- Spreads the force of six screw heads over the thin boss of a flexible gear cup, in a robot's wrist drive.
- Datum: the cup's axis; z = 0 on the boss's inner face.
- The boss is Ø27.2 and 3.6 mm thick, with six holes for M3 on Ø19.
- A Ø12 tube passes through the middle.
- The screws have heads of 5.5 mm diameter and 3 mm height.
- Other screw heads turn fast in front of it, from z = 14.9.
- The joint's peak torque is 54 N m. Friction under the boss carries it, on a diamond-coated shim: at 2.3 kN each the six screws hold 20 N m on bare steel, and 59 N m with the shim. So the clamping must be even.
- Runs in grease for the gear's whole life; 1500 needed a year.

Six small heads pressing straight on the boss would load it in spots. A flat ring evens that out, and flat is all it has to be: it is laser cut from 2 mm stainless steel 304, which needs no coating that could flake into the grease.

The outside matches the boss at Ø27.2, so the whole boss is pressed and nothing reaches the flexing wall of the cup. The bore is Ø12.5, 0.25 mm clear of the tube all round; the tube centres the cup, and the ring must not interfere.

Six Ø3.4 holes leave 1.55 mm of metal inside and 2.4 mm outside. Each screw head rests fully on the ring.

With 2 mm of ring and 3 mm of head, the stack ends at z = 5, 9.9 mm short of the turning screws.

The part in build123d (millimetres):

```python
"""Small clamp ring."""

import math
from collections import namedtuple
from build123d import *

class Sizes:
    """A named list of sizes."""

    def __init__(self, **sizes):
        vars(self).update(sizes)


ROLLER_Z = 6
FLANGES_T = 8
CLAMP_T = 2
SEAL_W = 4
SEAL_RIB = 1
CASE_FLOOR = 6
WASHER_H = 1
TUBE_WALL, TUBE_SEAL_W, TUBE_BALL_W = 1.5, 3, 4
BRAKE_PLATE = 2
DISC_ROOM = 0.5  # the shaft's shoulder and flats end this far short of the friction plate's face, so that the brake's disc floats
ENCODER_T, ENCODER_SEAT, PULLER_GAP, READ_GAP, READER = 2.5, 3, 1.5, 0.5, (5, 3.4, 2.5)
BOARD_T = 1.6
TONGUE = 8
POST_ANGLES = (60, -60, 120, -120)  # the first two carry the rear plate
ROTOR_COLLAR = 1
Socket = namedtuple("Socket", "kind mouth y pins tails")


class Cartridge(Sizes):
    """One size of drive, with its stations along the axis."""

    def __init__(self, **sizes):
        super().__init__(**sizes)
        self.rated = min(round(self.motor_torque * self.ratio * self.efficiency), self.gear_torque)
        self.roller_end = ROLLER_Z + self.roller_w
        self.cup_z = self.roller_end + 3
        self.ring_z = self.cup_z + self.cup_l
        self.ring_end = self.ring_z + self.ring_w
        self.split = self.ring_end - 1.5
        self.case_z = self.split + self.support_t
        self.ledge_z = self.split + FLANGES_T
        self.shaft_z = self.ring_end - 2
        self.washer_z = self.ring_end + SEAL_W + SEAL_RIB
        self.front_z = self.washer_z + WASHER_H
        self.rotor_z = self.front_z + self.ball_w + 0.5
        self.stack_z = self.rotor_z + 1
        self.stack_end = self.stack_z + self.stack
        self.collar_z = self.rotor_z if self.front_collar else self.stack_end + self.overhang
        self.collar_end = self.collar_z + ROTOR_COLLAR
        self.hub_z = max(self.stack_end, self.collar_end) + 0.5
        self.rear_z = self.hub_z + 1
        self.brake_z = self.rear_z + self.ball_w
        self.flats_z = self.brake_z + BRAKE_PLATE - DISC_ROOM
        self.floor_z = self.stack_end + self.coil + 1
        self.back = self.floor_z + CASE_FLOOR
        self.brake_end = self.brake_z + self.brake_l
        self.encoder_z = self.brake_end - ENCODER_SEAT
        self.tube_ball_z = self.encoder_z - TUBE_BALL_W
        self.tube_seal_z = self.tube_ball_z - TUBE_SEAL_W - 0.5
        self.track_z = self.brake_end + PULLER_GAP
        self.tube_end = self.track_z + ENCODER_T
        self.board_z = self.tube_end + READ_GAP + READER[2]
        self.post_l = round(self.board_z - self.back)
        self.board_top = self.board_z + BOARD_T
        self.plate_z = self.board_top + self.plate_rise
        self.tie_x = self.post_pcd / 2 * math.cos(math.radians(POST_ANGLES[0])) + TONGUE
        self.tie_z = self.plate_z - self.bundle / 2
        self.coil_r = (self.stator / 2 - self.rim + self.air / 2 + 1.3) / 2
        self.cam_pcd = (self.journal + self.shaft_bore) / 2
        self.tube_bore = self.tube - 2 * TUBE_WALL
        self.board_hole = round(self.tube_bore + 1)
        self.ball = self.journal, self.ball_od, self.ball_w
        self.tube_ball = self.tube, self.tube_ball_od, TUBE_BALL_W


SMALL = Cartridge(
    name="Small", axes=(4, 5, 6), motor_torque=0.5, ratio=100, efficiency=0.8, gear_torque=24, peak=54, rotor_seals="rubber NBR",
    neck=78, flange=72, pocket=52, radial_m=3, radial_l=8, radial_n=12, link_dowel=3, link_pcd=65, tube=12, tube_seal=16, tube_ball_od=18,
    roller_d=30, roller_od=55, roller_w=10, roller_pitch=42.1, roller=3.8, lip=38, retainer=70, retainer_pcd=64, retainer_n=8,
    pitch_d=43.2, cup_l=21.5, cup_room=48, boss=27.2, boss_t=3.6, cup_pcd=19, cup_m=3, cup_screw=25, cup_n=6, dowel=3, dowel_pcd=23,
    ring=60, ring_w=6.5, ring_pcd=54, ring_m=3, ring_screw=12, ring_n=12, ring_head=5.8, cam_screw=10, cam_n=4,
    od=76.5, mount_pcd=70.5, mount_step=60, under_lugs=(), case_dowels=(), case=64, support_t=5.5,
    stator=60, stack=10, coil=4.5, coil_groove=(44, 58.4), air=43, rim=1.8, rotor_bore=33, overhang=1, front_collar=False, lead_hole=5,
    journal=25, ball_od=32, ball_w=4, washer_bore=29, washer_t=0.25, shaft_bore=13.5, brake_seat=23, flats=21.4, encoder_seat=21,
    brake=46, brake_l=12, brake_pcd=39.5, brake_m=2.5, brake_screw=16, encoder=33, out_encoder=20,
    post_pcd=54, plate_rise=8, board=62, lane=14.5, brake_y=25, phase_wire="AWG20", phase_amps=4, brake_amps=0.25,
    sockets={"power": Socket("Nano-Fit 1x2", -0.5, 18.2, ("+48V", "GND"), (17, 46)),
             "control": Socket("GH 4", 6, 9.9, ("+24V_SAFE", "CAN_H", "CAN_L", "+48V_LOGIC"), (15, 39))},
    bus_wire="AWG22", bus_amps=4, returns=1, bundle=3.1, motor_lead=37, brake_lead=25)
CLEARANCE = {2.5: 2.9, 3: 3.4, 4: 4.5, 5: 5.5, 6: 6.6, 8: 9}
j = SMALL
thickness = CLAMP_T

with BuildPart() as ring:
    with BuildSketch():
        Circle(j.boss / 2)
        Circle(j.tube / 2 + 0.25, mode=Mode.SUBTRACT)
        with PolarLocations(j.cup_pcd / 2, j.cup_n):
            Circle(CLEARANCE[j.cup_m] / 2, mode=Mode.SUBTRACT)
    extrude(amount=thickness)

result = ring.part
```
